Inside the plastic grip of a hand-led robot, something must take the screws that hold the grip on and the posts that carry its electronics.

The datum is the upper face of the grip's inner floor, on the grip's axis.

- The floor is 2.5 mm of plastic with a 28 mm wire hole, and a 3.4 mm through hole at each screw and each post. The wall round it has 30.6 mm inside radius and a 1.25 mm fillet at the floor.
- Three M3 screws come from below on 22 mm radius at 90°, 210° and 330°, and reach 5 mm above the datum.
- Three board posts with 6 mm M3 studs stand on the same radius at 30°, 150° and 270°. The board above must clear the screw ends.
- A 150 N pull acts 26 mm above the joint.
- The grip is changed as a unit, so threads are used more than once.

Threads in the plastic floor would strip after a few changes, so one metal plate holds all six.

The pull makes 150 × 0.026 = 3.9 N m. One screw stands 33 mm from the line of the other two, so it takes about 120 N. Aluminium 5052, 4 mm thick, gives each M3 eight turns of thread, ample for that. The screws then end 1 mm above the plate, under the board.

The outline is a plain disc of 29 mm radius with a 28 mm hole that matches the floor's. It covers most of the floor, so the clamping force spreads over the plastic, and it stops short of the fillet, so it lies flat. The posts' studs stand 2 mm out below it, in the floor's holes, and end 0.5 mm short of the floor's underside.

A laser cuts the disc; the holes are drilled and tapped. No tool is needed, and one tap serves all six.

The part in FreeCAD (millimetres):

```python
"""Handle plate."""

import math
import FreeCAD as App
import Part
from FreeCAD import Vector

HANDLE_HOLE_R = 14
HANDLE_SCREW_R = 22
HANDLE_PLATE_R = 29
HANDLE_PLATE_T = 4


def sin(degrees):
    return math.sin(math.radians(degrees))


def cos(degrees):
    return math.cos(math.radians(degrees))


def polar(r, angle):
    return r * cos(angle), r * sin(angle)


def circle_of(pcd, count, start=0):
    return [polar(pcd / 2, start + 360 * k / count) for k in range(count)]


def tapped(spots, m, depth):
    return [Part.makeCylinder(m / 2, depth, Vector(x, y, 0)) for x, y in spots]


def disc(r, thickness, hole_r):
    return Part.makeCylinder(r, thickness).cut(Part.makeCylinder(hole_r, thickness))


HANDLE_SCREWS, HANDLE_POSTS = circle_of(2 * HANDLE_SCREW_R, 3, 90), circle_of(2 * HANDLE_SCREW_R, 3, 30)
HANDLE_PLATE_HOLES = tapped(HANDLE_SCREWS + HANDLE_POSTS, 3, HANDLE_PLATE_T)

piece = disc(HANDLE_PLATE_R, HANDLE_PLATE_T, HANDLE_HOLE_R)
result = piece.cut(HANDLE_PLATE_HOLES)
Part.show(result)
```
